Along each arm of a spraying drone runs a liquid hose, 8 mm outside, which must hang parallel to the arm with its axis 32 mm below the arm's axis. Design the holder; each arm has two.

The arm is a round carbon tube, 30 mm outside, which may not be drilled or notched. Its end is still open when the holder is fitted, but the hose comes later and is fed through lengthwise. The holder must stay put on the tube in the rotor's wash and vibration, and be movable again with a common hand tool. It must not pinch the hose, which carries 3.5 bar. The load is little more than the hose's weight and an occasional tug by hand.

It lives outdoors in sun, water and crop spray. Yearly need: 3,200.

One moulding in PA6 does both jobs: a 30 mm ring for the tube, and below it an eye for the hose, joined by a neck 13 mm wide. At 3,200 a year a small mould is justified, and this nylon is tough enough to flex each time the clip is tightened. The grade is black and UV-stabilised, as plain PA6 turns brittle in the sun and could then crack when the screw is next tightened.

A 1.6 mm slit runs down the neck from ring to eye. A single 2.2 mm tapping screw across it, 22 mm below the tube's axis, draws the ring tight, so the tube needs no hole. The screw passes a 2.4 mm hole in one half and bites into a 1.7 mm one in the other.

The eye is 8.4 mm wide, so the hose can be fed through. The slit ends at the eye's centre, and its lower half stays closed.

The ring's wall is 2.2 mm and the clip is 8 mm wide. It parts at mid width, with 0.6 degrees of draft each way.

The model, in CadQuery:

```python
"""Hose clip, in black, UV-stabilised PA6. Along z; the eye for the hose hangs toward -y."""

import math

import cadquery as cq

TUBE_D = 30
CLIP_W = 8
CLIP_NECK = 13
CLIP_EYE_Z = -32
CLIP_SCREW_Z = -22
HOSE_D = 8
TAPER = 0.6


def outline(z, inset):
    """The clip's outer edge at height z, drawn in by inset."""
    ring = TUBE_D / 2 + 2.2 - inset
    eye = CLIP_NECK / 2 + 0.5 - inset
    neck = CLIP_NECK / 2 - inset
    r = 1.5 + inset

    # centres of the fillets between the neck and the two rounds
    x = neck + r
    ring_y = -math.sqrt((ring + r) ** 2 - x**2)
    eye_y = math.sqrt((eye + r) ** 2 - x**2)

    # where the fillets run into the rounds
    ring_end = (x * ring / (ring + r), ring_y * ring / (ring + r))
    eye_end = (x * eye / (eye + r), CLIP_EYE_Z + eye_y * eye / (eye + r))

    return (
        cq.Workplane("XY", origin=(0, 0, z))
        .moveTo(*ring_end)
        .threePointArc((0, ring), (-ring_end[0], ring_end[1]))
        .tangentArcPoint((-neck, ring_y), relative=False)
        .lineTo(-neck, CLIP_EYE_Z + eye_y)
        .tangentArcPoint((-eye_end[0], eye_end[1]), relative=False)
        .threePointArc((0, CLIP_EYE_Z - eye), eye_end)
        .tangentArcPoint((neck, CLIP_EYE_Z + eye_y), relative=False)
        .lineTo(neck, ring_y)
        .tangentArcPoint(ring_end, relative=False)
        .close()
        .val()
    )


# upper half, narrowing away from the middle plane
draft = CLIP_W / 2 * math.tan(math.radians(TAPER))
half = cq.Workplane(
    obj=cq.Solid.makeLoft([outline(0, 0), outline(CLIP_W / 2, draft)], True)
)

# tube, hose and the slit between them, all widening outward
tube = cq.Workplane("XY").circle(TUBE_D / 2).extrude(CLIP_W, taper=-TAPER)
hose = (
    cq.Workplane("XY", origin=(0, CLIP_EYE_Z, 0))
    .circle(HOSE_D / 2 + 0.2)
    .extrude(CLIP_W, taper=-TAPER)
)
slit = (
    cq.Workplane("XY", origin=(0, CLIP_EYE_Z / 2, 0))
    .rect(1.6, -CLIP_EYE_Z)
    .extrude(CLIP_W, taper=-TAPER)
)
half = half.cut(tube).cut(hose).cut(slit)

clip = half.mirror("XY", union=True)

# screw: clearance hole on one side, pilot hole on the other
screw = cq.Workplane("YZ", origin=(0, CLIP_SCREW_Z, 0))
clip = clip.cut(screw.circle(2.4 / 2).extrude(CLIP_NECK))
clip = clip.cut(
    cq.Workplane("YZ", origin=(0, CLIP_SCREW_Z, 0)).circle(1.7 / 2).extrude(-CLIP_NECK)
)

result = clip
```
